This foot carries the left end of a 378 kg open transformer in a battery cabinet. Take x lengthwise and y backward from the unit's centre, and z from the floor.

- Floor: M12 bolts at x -249, y ±150.
- Two steel clamps, 4.76 mm thick, stand on the foot at z 57, with inner faces at y ±97. The front one is joined to it for good.
- The back one slides forward while the core is squeezed. An M8 bolt at x -249, y 117.8 then holds its lug, which lies on the foot. The lug's 11 mm hole gives the travel.
- The core, 186 mm deep and ending at x -263, rests between them on a 1 mm insulating sheet.

Every bolt needs room for a spanner. Loads are 378 × 9.81 / 2 = 1,850 N downward and, at 1 g in transport, 1,850 N lengthwise. That 1 g also tips the unit, whose centre of mass is about 320 mm up: with the two ends' floor bolts 498 mm apart, 3,700 × 320 / 498 = about 2,400 N shifts from one foot to the other. A foot then bears up to 4,250 N downward or 550 N upward. The bay ends at x -360 and y ±240. We need 600 a year.

The foot must hold the core 58 mm up and keep it from swaying lengthwise. I use 4.76 mm S235, laser-cut and bent to a channel. It welds to the front clamp and is zinc-plated with it.

The web runs front to back for 350 mm, which leaves 25 mm beyond each floor bolt's centre. Sideways load bends it between its flanges: 1,850 × 52.2 / 2 = 48,300 N mm on 350 × 4.76² / 6 = 1,320 mm³, or 37 MPa, provided both flanges stay flat. The 4,250 N downward adds 4,250 / (350 × 4.76) = 2.6 MPa. It also bends the web, because it rests on the top flange, to one side: taken at the flange's middle, 22.1 mm from the web's, it gives 4,250 × 22.1 = 93,900 N mm, or 71 MPa. Together that makes about 111 MPa against the steel's 235. The 550 N upward is a small load for the weld, the M8 bolt and the floor bolts.

The channel opens outward, with 47 mm between flanges, so a spanner reaches the floor bolts and the M8 bolt. The top flange is 49 mm wide and ends 5 mm past the core. The sole is 60 mm wide. Its 14 mm holes lie 30 mm from the web's back, so a 24 mm washer stays 7 mm clear of the bend. The M8 hole is a plain 9 mm, because the lug provides the travel.

CAD program (build123d, mm):

```python
"""Left foot. Here x runs backward, y outward (to the left) from the web's back, which is at x -219 from the unit's centre, and z up from the floor."""

from build123d import *

PLATE, PLATE_BEND = 4.76, 6                 # thickness, the stock size next to 5, and inside radius
M8_HOLE = 9
M12_HOLE = 14
FOOT_L, FOOT_H, FOOT_X, FOOT_SOLE, FOOT_TOP = 350, 57, 219, 60, 49
FLOOR_HOLE_X, FLOOR_HOLE_Y = 249, 150       # from the unit's centre; this foot takes two of its four M12 floor bolts
STACK = 186
PAD_T = 4
CLAMP_IN = STACK / 2 + PAD_T
CLAMP_OUT = CLAMP_IN + PLATE
LUG_HOLE_AT = 16
LUG_Y = CLAMP_OUT + LUG_HOLE_AT
HALF = PLATE / 2
FOOT_PATH = [(FOOT_SOLE, HALF), (HALF, HALF), (HALF, FOOT_H - HALF), (FOOT_TOP, FOOT_H - HALF)]
FLOOR_HOLES = [(0, x, FOOT_X + FOOT_SOLE - FLOOR_HOLE_X, M12_HOLE) for x in (-FLOOR_HOLE_Y, FLOOR_HOLE_Y)]
LEFT_FOOT_HOLES, RIGHT_FOOT_HOLES = (FLOOR_HOLES + [(2, x, FOOT_X + FOOT_TOP - FLOOR_HOLE_X, M8_HOLE)] for x in (LUG_Y, -LUG_Y))


def opening(d, travel=0):
    with BuildSketch() as hole:
        SlotCenterToCenter(travel, d) if travel else Circle(d / 2)
    return hole.sketch


path = FOOT_PATH
width = FOOT_L
thickness = PLATE
radius = PLATE_BEND
holes = LEFT_FOOT_HOLES

with BuildPart() as strip:
    with BuildSketch(Plane.YZ):
        with BuildLine():
            FilletPolyline(*path, radius=radius + thickness / 2)
        trace(line_width=thickness)
    extrude(amount=width / 2, both=True)
    for leg, x, distance, *size in holes:
        ends = [Vector(x, *point) for point in path[leg:leg + 2]]
        near, far = reversed(ends) if leg else ends
        along = (far - near).normalized()
        with BuildSketch(Plane(near + along * distance, x_dir=along, z_dir=along.cross(Vector(1, 0, 0)))):
            add(opening(*size))
        extrude(amount=thickness, both=True, mode=Mode.SUBTRACT)

result = strip.part
```
